This block is the moving heart of a ball-screw axis: it runs between two fixed tracks and carries the table. Origin: its middle, the centreline and the axis's mounting face; mm.

Balls of 5 run at ±40, 17 up, and return inside the block at ±30. Plastic caps turn them round at both ends, x = ±62. Each cap has an M2.5 screw at 24.7 and a 2 mm pin at 35 from the centreline. The body leaves 81 between track faces from 11 up, and a 73 wide opening from 58 to 63 up.

The screw, 16 thick, lies 32 up. Its nut enters from x = -62: body 28 × 47, four M5 on a 38 circle. The table sits 63.7 up on M5 screws at x = 0 and ±42, y = ±30, with 4 mm dowels at x = ±42. Grease comes down from it at x = 19, y = ±31.5, and for the nut at x = -28.

Loads: 75 N m roll, 1,020 N thrust, and at that thrust about 210 N m yaw from the inertia of the overhung arm on the table; about 300 N m yaw when the axis runs into an end buffer at full speed. Yearly need: 500.

Rolling balls need a hard surface and the screw holes a tough core, so I mill the block from 16MnCr5, case-harden the raceways and grind them.

Roll puts 75 / 0.080 = 940 N on each row, about 40 N a ball over 23 balls. Yaw at peak thrust is harder: 210 N m puts about 430 N sideways on the end balls. With roll, the worst contact then bears 2.4 GPa, against 1.3 at rest. A run into a buffer is the worst: 300 N m puts about 610 N on the end balls, and the contact bears 2.7 GPa; dents begin at 4.2. Each raceway is a pair of arcs of 2.6 mm radius, so one row carries load up, down and sideways. The last 3 mm at each end open as a ramp, which lets balls enter the loaded stretch gradually. The return bores are 5.4 mm.

The block is 79 mm wide between the tracks and narrows to 71 mm to pass the opening. The nut's body pilots in a 28 mm seat, 48 mm deep; beyond it a 20 mm bore clears the screw.

Solid steel would be heavy, so pockets 17.5 mm deep lighten both sides and save about 0.8 kg. They leave 8 mm round the nut, and a 14 mm web at x = 19 for the grease drilling.

The part in FreeCAD (millimetres):

```python
"""X carriage block."""

import math
import FreeCAD as App
import Part
from FreeCAD import Vector

LEAD_IN = 0.5
PLAY = 0.7  # between the carriage and the body
THREAD_PITCH = {2.5: 0.45, 3: 0.5, 4: 0.7, 5: 0.8, 6: 1, 8: 1.25}
WALL = 3.5
LIP = 5
STRIP_LAP = 5.5
BALL_D = 5
BALL_Z = 17
LOOP_R = 5
RETURN_D = 5.4
ARCH_R, CONTACT_ANGLE = 0.52 * BALL_D, 45
PRELOAD = 0.002
RACE = (BALL_D - PRELOAD) / 2  # from the balls' centres to the flanks
RACE_RELIEF, RACE_MOUTH, RACE_RAMP = 3.3, 2.8, 3  # the raceways open to this radius over this length at each end
GUIDE_GAP = 0.5  # from the balls' centres to the track and to the block
TRACK_PROUD = 2.5
WIRE_SLOT = 1.5
RETURN_SCREW = 15.3
RETURN_PIN = 2
BLOCK_Z = 12
TABLE_DOWEL = 4
WELL_D, WELL_X, WELL_OUT = 4.2, 19, 1.5  # down to the return bores, and so far outside their axes
GREASE_W = 3
NUT_PORT = 34
SHOE_IN = 20
SCREW_BORE = 20
NUT_D = 28
NUT_L = 47
NUT_PCD = 38

# The slide's own sizes, and those that follow from them
upper, slide_top, axis, strip_w = 93, 63, 32, 84
block_l = 124
inner = upper / 2 - WALL
ball_y = inner - TRACK_PROUD - GUIDE_GAP
opening = strip_w - 2 * STRIP_LAP
neck = opening / 2 - 1
table_screws = [(x * (block_l / 2 - SHOE_IN), y * (neck - 5.5)) for x in (-1, 0, 1) for y in (-1, 1)]
table_dowels = [(x * (block_l / 2 - SHOE_IN), 0) for x in (-1, 1)]
wells = [(WELL_X, y * (ball_y - 2 * LOOP_R + WELL_OUT)) for y in (-1, 1)]
nut_port = (NUT_PORT - block_l / 2, 0)

WAYS = {
    "+x": App.Rotation(Vector(0, 1, 0), -90),
    "-x": App.Rotation(Vector(0, 1, 0), 90),
    "-z": App.Rotation(),
}


def toward(way, shape, *point):
    """The screw or hole at that point, running that way."""
    return shape.transformed(App.Placement(Vector(*point), WAYS[way]).toMatrix())


def both_sides(half):
    """A symmetric outline from its right half."""
    return [*half, *((-y, z) for y, z in reversed(half))]


def circle_of(diameter, count=4, first=45):
    turns = [math.radians(first + k * 360 / count) for k in range(count)]
    return [(diameter / 2 * math.cos(a), diameter / 2 * math.sin(a)) for a in turns]


def turned(*profile):
    """A solid of revolution about Z through (radius, z)."""
    points = [Vector(r, 0, z) for r, z in profile]
    face = Part.Face(Part.makePolygon(points + points[:1]))
    return face.revolve(Vector(0, 0, 0), Vector(0, 0, 1), 360)


def hole(d, depth, thread=0, csink=0, point=False, point_angle=140):
    """The room of one hole, running down from z = 0. thread: the tapped length at diameter d, with the core drilled on to depth."""
    core = d - THREAD_PITCH[d] if thread else d
    steps = [(csink / 2, 0), (d / 2, (d - csink) / 2)] if csink else [(d / 2, 0)]
    if thread:
        steps += [(d / 2, -thread), (core / 2, -thread)]
    tip = core / 2 / math.tan(math.radians(point_angle / 2)) if point else 0
    return turned((0, 0), *steps, (core / 2, -depth), (0, -depth - tip))


def tapped(d, length):
    """A blind thread, drilled three pitches deeper."""
    return hole(d, length + 3 * THREAD_PITCH[d], length, point=True)


def reamed(d, length):
    """A blind H7 dowel hole with a lead-in."""
    return hole(d, length, csink=d + 0.6).fuse(hole(d - 0.2, length + 0.8, point=True))


def raceway(relief):
    """The room of a row of balls: two gothic arches that touch each ball at four points, with a slot in their roots for the grinding wheel."""
    angle = math.radians(CONTACT_ANGLE)
    cy, cz = (ARCH_R - RACE) * math.cos(angle), (ARCH_R - RACE) * math.sin(angle)
    my, mz = RACE * math.cos(angle), RACE * math.sin(angle)
    w = WIRE_SLOT / 2
    slot_y = math.sqrt(ARCH_R ** 2 - (w + cz) ** 2) - cy
    crest = math.sqrt(ARCH_R ** 2 - cy ** 2) - cz
    edges = []
    for k in (1, -1):
        a = Vector(0, k * relief, -k * w)
        b = Vector(0, k * relief, k * w)
        c = Vector(0, k * slot_y, k * w)
        d = Vector(0, 0, k * crest)
        e = Vector(0, -k * slot_y, k * w)
        f = Vector(0, -k * relief, k * w)
        edges += [
            Part.LineSegment(a, b).toShape(),
            Part.LineSegment(b, c).toShape(),
            Part.Arc(c, Vector(0, k * my, k * mz), d).toShape(),
            Part.Arc(d, Vector(0, -k * my, k * mz), e).toShape(),
            Part.LineSegment(e, f).toShape(),
        ]
    return Part.Face(Part.Wire(edges))


def race_mouth():
    """The ramp that leads the balls into a raceway and under their preload."""
    return turned((0, 0), (RACE_MOUTH, 0), (2 * RACE - RACE_MOUTH, -2 * RACE_RAMP), (0, -2 * RACE_RAMP))


def pocket(x0, x1, z0, z1, y0, depth, radius):
    """A pocket along y with rounded corners."""
    box = Part.makeBox(x1 - x0, depth, z1 - z0, Vector(x0, y0, z0))
    corners = [e for e in box.Edges if e.BoundBox.YLength > depth / 2]
    return box.makeFillet(radius, corners)


# Lightening pockets in the wide block's sides: from, to, bottom, top, floor
block_pockets = [(-block_l, WELL_X - 7, 25, 51, 22), (WELL_X + 7, block_l, 25, 51, 22)]

end, side, top, back = block_l / 2, ball_y - GUIDE_GAP, slide_top + PLAY, ball_y - 2 * LOOP_R

corners = both_sides([(side, BLOCK_Z), (side, slide_top - LIP - 1), (neck, slide_top - LIP - 1), (neck, top)])
points = [Vector(-end, y, z) for y, z in corners]
part = Part.Face(Part.makePolygon(points + points[:1])).extrude(Vector(2 * end, 0, 0))

for k in (-1, 1):
    room = raceway(RACE_RELIEF).translated(Vector(-end - 1, k * ball_y, BALL_Z))
    part = part.cut(room.extrude(Vector(2 * end + 2, 0, 0)))
    part = part.cut(Part.makeCylinder(RETURN_D / 2, 2 * end + 2, Vector(-end - 1, k * back, BALL_Z), Vector(1, 0, 0)))
part = part.cut(Part.makeCylinder(SCREW_BORE / 2, 2 * end + 2, Vector(-end - 1, 0, axis), Vector(1, 0, 0)))

for x0, x1, z0, z1, floor in block_pockets:
    for y0 in (floor, -floor - side):
        part = part.cut(pocket(x0, x1, z0, z1, y0, side, 7))

part = part.cut(toward("+x", hole(NUT_D, NUT_L + 1, csink=NUT_D + 2 * LEAD_IN), -end, 0, axis))
for y, z in circle_of(NUT_PCD):
    part = part.cut(toward("+x", tapped(5, 11.5), -end, y, axis + z))

for way, x in (("+x", -end), ("-x", end)):
    for k in (-1, 1):
        part = part.cut(toward(way, tapped(2.5, 6), x, k * (ball_y - RETURN_SCREW), BALL_Z))
        part = part.cut(toward(way, hole(RETURN_PIN, 3.5, point=True), x, k * (ball_y - LOOP_R), BALL_Z))
        part = part.cut(toward(way, race_mouth(), x, k * ball_y, BALL_Z))

for x, y in table_screws:
    part = part.cut(toward("-z", tapped(5, 8.5), x, y, top))
for x, y in table_dowels:
    part = part.cut(toward("-z", reamed(TABLE_DOWEL, 6), x, y, top))
for x, y in wells:
    part = part.cut(toward("-z", hole(WELL_D, top - BALL_Z - 1.5, point=True), x, y, top))
part = part.cut(toward("-z", hole(GREASE_W, top - axis - NUT_D / 2 + 1), *nut_port, top))

result = part
Part.show(result)
```
